Where a ladder arrives on top of a gantry beam, the side guard ends. Its last upright and top rail are this part, and climbers hold on to it. Datum: the centre of its foot on the deck, x along the guard.

- The handrail that it continues is 42 mm in diameter, with its axis 830 mm up and its end at x = 700.
- Posts meet it from below at x = 350 and 700.
- Cross bars meet the upright 125 and 510 mm up.
- Two ladder fixing pads, 60 mm high, meet the upright at 540 and 610 mm.
- Load: 500 N sideways at the top, with no help from the neighbours.
- No sharp corner where a hand slides round.
- 20 a year.

A mitred corner would leave a weld exactly where the hand turns, so upright and rail are one tube with a single bend. The centreline radius is 63 mm, one and a half times the diameter. The upright stays straight to 1,017 mm, well above the ladder's upper pad, which therefore lies against a straight tube.

The outside follows the handrail, 42 mm. The wall is 4 mm, which gives a section modulus of about 4,150 mm³. A 500 N push at 1,080 mm makes 540 N·m at the foot, or 130 MPa, against a yield of 235 MPa for S235.

Both ends are cut square. The foot stands flat on the deck, and the rail's end butts against its neighbour over a post, which supports the joint.

The rail lies higher than the handrail in the brief. The deck is 4.68 m over the floor, where a guardrail needs 1,100 mm (ISO 14122-3). With its axis at 830 mm the guard's top would be at 851 mm, 249 mm short. So the rail's axis is at 1,080 mm, and its top at 1,101 mm.

The neighbours have to follow, or the rail's end meets nothing. Their designers are asked to raise the handrail, its posts and the front guard that the handrail joins by 250 mm. The 30 mm cross bar at 510 mm would leave a gap of 534 mm under the rail, where 500 mm is allowed. It is asked to move up to 575 mm, with its holes in the posts. The gaps are then 469 mm above it and 420 mm below, and it meets the upright midway between the ladder's two pads, where it hides little of their welds.

The front guard's rail comes to 1,190 mm, which would leave 644 mm open above that guard's own 30 mm bar at 510 mm. A second such bar is asked for there, at 850 mm. It leaves 304 mm above it and 310 mm below.

The part in CadQuery (millimetres):

```python
"""Side hoop.

Drawn in the gantry's heights: the centre of the foot is at x = 1050, z = 4680, and the rail runs toward -x.
The brief's x is 1050 - x here, and its heights are z - 4680.
"""

import cadquery as cq

BEAM_TOP_Z = 4680
POST_D = 42
POST_WALL = 4
BEND_R = 63
SIDE_GUARD_Z = 5760  # puts the guard's top 1101 over the deck
SIDE_GUARD_L = 1050
SIDE_HOOP = [(SIDE_GUARD_L, BEAM_TOP_Z), (SIDE_GUARD_L, SIDE_GUARD_Z), (SIDE_GUARD_L / 3, SIDE_GUARD_Z)]

(x0, z0), (x1, z1), (x2, z2) = SIDE_HOOP

path = (
    cq.Workplane("XZ")
    .moveTo(x0, z0)
    .lineTo(x1, z1 - BEND_R)
    .tangentArcPoint((x1 - BEND_R, z1), relative=False)
    .lineTo(x2, z2)
)

result = (
    cq.Workplane("XY", origin=(x0, 0, z0))
    .circle(POST_D / 2)
    .circle(POST_D / 2 - POST_WALL)
    .sweep(path)
)
```
